- Keeps dust out of one unused port of a duplex SC adapter; pushed in and pulled out by hand, either way round.
- 96 in each panel, 384,000 a year.
- Datum, mm: the port's mouth at z 0, z outward, x across the port, y toward its neighbour.
- Opening: 7.45 x 9.05 at the mouth, crossed by a relief 5.6 x 11. Both widen inward by 0.5° a side.
- Key slot: 2.25 wide at the mouth, 7 deep, through one x wall.
- Inside, from z -4.5 down, two latches fill 5.2 in x and 8.5 in y. They must not be strained.
- The neighbouring port is 12.7 away in y, and is capped too. The adapter is 9.2 wide in x at the mouth.
- Indoors, -25 to +45 °C.

A cap that is pulled by hand must grip a port of varying size without force, so I mould it in soft TPE. A bead 1.4 mm long round the end of the skirt is 0.15 mm larger than the port's mouth. The port widens inward, so where the bead sits it is 0.11 to 0.13 mm larger than the port, and is squeezed by that much. It is soft enough to strip from the mould, so no slides are needed.

The key slot would leave a hole in the port's side. Two cheeks, 4 mm wide, reach 7.5 mm in and cover it whichever way round the cap goes. They pass just outside the latches.

The neck covers the relief at the mouth. At the relief's own length of 11 mm it would have no lap at either end, and a cap that is moulded small or sits off centre would leave a slit for dust. So the neck is 7.45 x 11.6, and laps the adapter by 0.3 mm at each end. It also holds the head 1 mm off the adapter, which makes a groove for a fingernail. The head is 12.3 mm long, so neighbouring caps keep 0.4 mm apart. The cap is hollow, with a skirt about 1 mm thick.

CAD program (CadQuery, mm):

```python
"""Dust cap. Its neck lies on the port's mouth at z = 0; a soft bead round the skirt is squeezed in it."""

import cadquery as cq

PORT = (7.45, 9.05)
KEY_L = 7
HOOK_ROOM, DRAFT, ROOT_R = (5.6, 11), 0.5, 0.3
CAP, CAP_H = (8.6, 12.3), 2.4
SKIRT_L, CAP_WALL, BEAD_L, CAP_GRIP, NAIL_GROOVE = 2.6, 1, 1.4, 0.15, 1
CHEEK_W, CHEEK_L = 4, KEY_L + 0.5
NECK_LAP = 0.3  # how far the neck runs on past each end of the relief


def rounded_rect(width, height, radius):
    return cq.Sketch().rect(width, height).vertices().fillet(radius)


cap = (
    cq.Workplane("XY", origin=(0, 0, NAIL_GROOVE))
    .rect(*CAP)
    .extrude(CAP_H - NAIL_GROOVE)
    .edges("|Z or >Z")
    .fillet(0.4)
)

# the neck covers the relief, and leaves a groove for a fingernail under the head
neck = cq.Workplane("XY").placeSketch(rounded_rect(PORT[0], HOOK_ROOM[1] + 2 * NECK_LAP, 2 * ROOT_R)).extrude(NAIL_GROOVE)
skirt = cq.Workplane("XY").placeSketch(rounded_rect(*PORT, 2 * ROOT_R)).extrude(-SKIRT_L)
bead = (
    cq.Workplane("XY", origin=(0, 0, -SKIRT_L))
    .placeSketch(rounded_rect(PORT[0] + CAP_GRIP, PORT[1] + CAP_GRIP, 2 * ROOT_R + CAP_GRIP / 2))
    .extrude(BEAD_L)
)
cap = cap.union(neck).union(skirt).union(bead).faces("<Z").edges().chamfer(ROOT_R)

# either way round, one of them shuts the port's key slot
cheeks = (
    cq.Workplane("XY", origin=(0, 0, -SKIRT_L))
    .rarray(PORT[0] - CAP_WALL, 1, 2, 1)
    .rect(CAP_WALL, CHEEK_W)
)
cap = cap.union(cheeks.extrude(ROOT_R, combine=False))
cheeks = (
    cq.Workplane("XY", origin=(0, 0, -SKIRT_L))
    .rarray(PORT[0] - CAP_WALL, 1, 2, 1)
    .rect(CAP_WALL, CHEEK_W)
    .extrude(SKIRT_L - CHEEK_L, taper=DRAFT)
)
cap = cap.union(cheeks)

hollow = (
    cq.Workplane("XY", origin=(0, 0, -SKIRT_L))
    .placeSketch(rounded_rect(PORT[0] - 2 * CAP_WALL, PORT[1] - 2 * CAP_WALL, 2 * ROOT_R))
    .extrude(SKIRT_L + CAP_H - CAP_WALL, taper=1)
)
cap = cap.cut(hollow).faces("|Z").faces(">Z[-2]").edges().fillet(ROOT_R)

result = cap
```
